- A fixed hollow post that carries a belt pulley on its own bearing, so the gearbox shaft inside gives torque only.
- Datum: gearbox axis; z from the mounting plate's face.
- Plate: 40 mm bore, 7 deep available; four M5 screws on a 52 circle pass through to the gearbox.
- Bearing: 35 x 47 x 7, from z 20.5 to 27.5. The gearbox locates the pulley axially, so the bearing must be free to slide.
- Through the middle: a 26 mm sleeve, turning.
- Round the outside: the pulley's inner flange turns from z 9, with a 41 mm hole.
- The base sits in a housing opening 64.2 wide; an M4 screw at z 3.8 pulls it sideways to tension the belt.
- Belt pull: 800 N at z 24. 300 a year.

The belt's 800 N acts in the bearing's own plane, so the post sees a plain side load. At the neck's root that is 800 x 16.4 = 13,100 N mm on a 38.5 / 28 tube, about 3 MPa. 6061-T6 is ample, turned so that pilot and journal run true to each other.

The 28 bore leaves 1 mm round the turning sleeve, and the 38.5 neck 1.25 mm inside the flange's hole. The journal is 34.98, a sliding fit, and its shoulder stops at z 19.5, 1 mm short of the inner ring. The bearing can therefore follow the pulley and never fights the gearbox's bearings.

The base is 64 across, to slide in the opening, and 7.6 thick, 1.4 under the flange. The M5 heads are sunk 5.3 so that nothing touches. A radial M4 thread, 12 deep at half the base's height, passes between those screws and takes the tension screw.

The part in build123d (millimetres):

```python
"""Pulley spigot. Carries the gearbox's pulley on a bearing of its own, so that the gearbox's shaft gives torque only. Its base slides in the housing."""

import math
from build123d import *

PITCH = {3: 0.5, 4: 0.7, 5: 0.8, 6: 1.0}
CORE = {3: 2.5, 4: 3.3, 5: 4.2, 6: 5.0}
CLEAR = {3: 3.4, 4: 4.5, 5: 5.5, 6: 6.6}
RUN_OUT = 2  # pitches of core hole under a blind thread
LEAD_IN = 0.5
PRESS = 0.02  # the journal is so much under the bearing's bore, so that the bearing slides
WIDTH = 75
SIDE = WIDTH / 2
BOLT_BORE = 9
BOLT_SINK = 5.3
FIT = 0.03
TRANSFER_PULLEY_W = 27
TRANSFER_Y = 48
SUPPORT_BORE = 35
SUPPORT_W = 7
SUPPORT_FLOAT = 1  # its inner ring slides on the spigot; the gearbox's own bearings locate the pulley
SUPPORT_FROM, SUPPORT_TO = ((TRANSFER_PULLEY_W + side * SUPPORT_W) / 2 for side in (-1, 1))
JACK_THREAD = 12
BASE_D = 64
BASE_T = 7.6
BASE_PILOT = 6
NECK_D = 38.5
SPIGOT_BORE = 28
GEAR_PILOT = 40
GEAR_PCD = 52
UP = (0, 0, 1)
RIGHT = (1, 0, 0)
UNDER_Z = (Align.CENTER, Align.CENTER, Align.MAX)


def facing(point, way):
    """A place whose z axis points the given way."""
    return Plane(point, z_dir=way).location


def corners(length, width, middle=(0, 0)):
    return [(middle[0] + a * length / 2, middle[1] + b * width / 2) for a, b in ((-1, -1), (1, -1), (1, 1), (-1, 1))]


def bolt_square(circle):
    return corners(circle / math.sqrt(2), circle / math.sqrt(2))


def drilled(points, way, d, depth):
    """Holes from points on a face that looks the given way."""
    with Locations([facing(p, way) for p in points]):
        Cylinder(d / 2, depth, align=UNDER_Z, mode=Mode.SUBTRACT)


def tapped(points, way, m, depth):
    """Blind threads with their core holes."""
    drilled(points, way, m, depth)
    drilled(points, way, CORE[m], depth + RUN_OUT * PITCH[m])


def outline(points, plane=Plane.XY):
    with BuildSketch(plane) as sketch:
        Polygon(*points, align=None)
    return sketch.sketch


def turned(points, mode=Mode.ADD):
    """Revolves (radius, z) points about z."""
    revolve(outline(points, Plane.XZ), Axis.Z, mode=mode)


BASE_POINTS = [(x, y, BASE_T) for x, y in bolt_square(GEAR_PCD)]


def spigot_outline():
    """(radius, z) from the journal's end to the pilot's; z = 0 lies on the gearbox's mount."""
    journal, pilot = (SUPPORT_BORE - PRESS) / 2, (GEAR_PILOT - FIT) / 2
    shoulder, end = TRANSFER_Y - SIDE + SUPPORT_FROM - SUPPORT_FLOAT, TRANSFER_Y - SIDE + SUPPORT_TO
    return [(journal - LEAD_IN, end), (journal, end - LEAD_IN), (journal, shoulder), (NECK_D / 2, shoulder), (NECK_D / 2, BASE_T),
            (BASE_D / 2 - LEAD_IN, BASE_T), (BASE_D / 2, BASE_T - LEAD_IN), (BASE_D / 2, 0), (pilot, 0), (pilot, LEAD_IN - BASE_PILOT), (pilot - LEAD_IN, -BASE_PILOT)]


points = spigot_outline()
with BuildPart() as part:
    turned([(SPIGOT_BORE / 2, points[0][1]), *points, (SPIGOT_BORE / 2, -BASE_PILOT)])
    drilled(BASE_POINTS, UP, CLEAR[5], BASE_T)
    drilled(BASE_POINTS, UP, BOLT_BORE, BOLT_SINK)
    tapped([(BASE_D / 2, 0, BASE_T / 2)], RIGHT, 4, JACK_THREAD)

result = part.part
```
